The deck of a crop-spraying drone closes the frame over eight arm hinges and carries the batteries. Datum: frame centre, x across, y rearward; hinge lines at 22.5° and every 45° on.

- Hinge blocks, 38.4 mm wide, reach radius 190. M3 threads at radii 156 and 175, 16.2 to each side of the line.
- M3 posts at (±90.9, ±52.5), (±85, ±115), (±85, ±135), and at radius 156 on both axes.
- Wall tabs 12 wide, 2.5 thick at radius 166, 29 to each side of 0°, 45° and so on.
- Two packs, 65 wide, 193 long in y, centred at x ±38; straps 20 wide at y ±52.
- M3 mast screws at (±108, -85), (±128, -85).
- At (±128, 0) a 13 mm plug passes beside a 6.5 mm lead.
- Fingers must reach latch knobs beside the hinges, at radius 184, 11 below.
- Loads: 0.8 kN radially per hinge, 40 N of packs. Spray, rinsing.
- 100 a year.

The deck mainly works in its own plane, so a thin, strong sheet suits it: 7075-T6, 2 mm, laser-cut and anodised. Each hinge's 0.8 kN goes through four M3 screws, 200 N each, which bear on 3 x 2 mm of plate with 33 MPa.

The outline is an octagon with a 44 mm wide land out to radius 190 over each hinge block. Beside each land the edge steps back to radius 172, which lets fingers in to the latch knobs.

The deck stays flat, so the packs stand directly on it. Strap slots of 20.6 x 4 mm lie at x ±4 and ±72. Their near edges are 64 mm apart, so a strap rises close against a 65 mm pack. Wall slots are 13.8 x 2.8 mm, which leaves the tabs some play. The two lead holes are 22 mm, for 13 + 6.5 mm of plug and lead.

The model, in CadQuery:

```python
"""Upper plate. One flat deck; the packs stand on it, in straps that pass through its slots."""

import math
import cadquery as cq

M3_CLEAR = 3.4
PLATE_T = 2
ARMS = 8
SECTOR = 360 / ARMS
SIDE_ANGLES = [k * SECTOR for k in range(ARMS)]
ARM_ANGLES = [a + SECTOR / 2 for a in SIDE_ANGLES]
CORNER_R, CORNER_HALF, EDGE_ROUND = 190, 22, 5
LOBE_R, LOBE_HALF, NOTCH_R, NOTCH_FROM, NOTCH_TO = 181, 19, 172, 27, 41
PANEL_R = 166
TAB_AT = 29
SLOT_L, SLOT_W = 13.8, 2.8
DECK_POST_R = 105
DECK_POST_ANGLE = 30
RIM_POST_R = 156
STRAP_Y = 52
STRAP_IN = 4
STRAP_OUT = 72
STRAP_SLOT_L = 20.6
STRAP_SLOT_W = 4
GROMMET_X = 128
GROMMET_HOLE = 22
HINGE_R = 200
CHEEK_T = 6
EAR_OUT = 12.5
FRICTION_T = 0.5
FORK_PLAY = 0.4
CLEVIS_GAP = 2 * (EAR_OUT + FRICTION_T) + FORK_PLAY
CLEVIS_SCREW_X, CLEVIS_SCREW_Y = (-25, -44), (CLEVIS_GAP + CHEEK_T) / 2
HOOP_Y = 125
HOOP_CLAMP_X = 85
CLAMP_SPAN = 20
MAST_X = 118
MAST_Y = -85
MAST_SCREWS = 20


def polar(radius, angle, across=0):
    """The point at that radius and angle, moved sideways by across."""
    c, s = math.cos(math.radians(angle)), math.sin(math.radians(angle))
    return (radius * c - across * s, radius * s + across * c)


def corners(x, y):
    return [(x, y), (-x, y), (-x, -y), (x, -y)]


DECK_POSTS = corners(*polar(DECK_POST_R, DECK_POST_ANGLE))
RIM_POSTS = [polar(RIM_POST_R, a) for a in SIDE_ANGLES[::2]]
CLEVIS_SCREWS = [(x, s * CLEVIS_SCREW_Y) for x in CLEVIS_SCREW_X for s in (-1, 1)]
HINGE_SCREWS = [polar(HINGE_R + x, a, y) for a in ARM_ANGLES for x, y in CLEVIS_SCREWS]
PANEL_SLOTS = [(*polar(PANEL_R, a, s * TAB_AT), a + 90) for a in SIDE_ANGLES for s in (-1, 1)]
STRAP_SLOTS = corners(STRAP_IN, STRAP_Y) + corners(STRAP_OUT, STRAP_Y)
HOOP_CLAMPS = corners(HOOP_CLAMP_X, HOOP_Y)
HOOP_SCREWS = [(x, y + s * CLAMP_SPAN / 2) for x, y in HOOP_CLAMPS for s in (-1, 1)]
MASTS = [(s * MAST_X, MAST_Y) for s in (-1, 1)]
MAST_HOLES = [(x + s * MAST_SCREWS / 2, y) for x, y in MASTS for s in (-1, 1)]
GROMMETS = [(s * GROMMET_X, 0) for s in (-1, 1)]


def plate_outline():
    """An octagon with a land at each hinge, and finger notches beside the latch knobs."""
    points = []
    for a in SIDE_ANGLES:
        half = [(NOTCH_R, NOTCH_TO), (NOTCH_R, NOTCH_FROM), (LOBE_R, LOBE_HALF)]
        points += [polar(r, a, -t) for r, t in half] + [polar(r, a, t) for r, t in half[::-1]]
        points += [polar(CORNER_R, a + SECTOR / 2, s * CORNER_HALF) for s in (-1, 1)]
    return points


plate = (
    cq.Workplane("XY")
    .polyline(plate_outline())
    .close()
    .extrude(PLATE_T)
    .edges("|Z")
    .fillet(EDGE_ROUND)
    .pushPoints(HINGE_SCREWS + DECK_POSTS + RIM_POSTS + HOOP_SCREWS + MAST_HOLES)
    .circle(M3_CLEAR / 2)
    .cutBlind(PLATE_T)
    .pushPoints(GROMMETS)
    .circle(GROMMET_HOLE / 2)
    .cutBlind(PLATE_T)
    .pushPoints(STRAP_SLOTS)
    .slot2D(STRAP_SLOT_L, STRAP_SLOT_W, 90)
    .cutBlind(PLATE_T)
)
for x, y, a in PANEL_SLOTS:
    plate = plate.pushPoints([(x, y)]).slot2D(SLOT_L, SLOT_W, a).cutBlind(PLATE_T)

result = plate
```
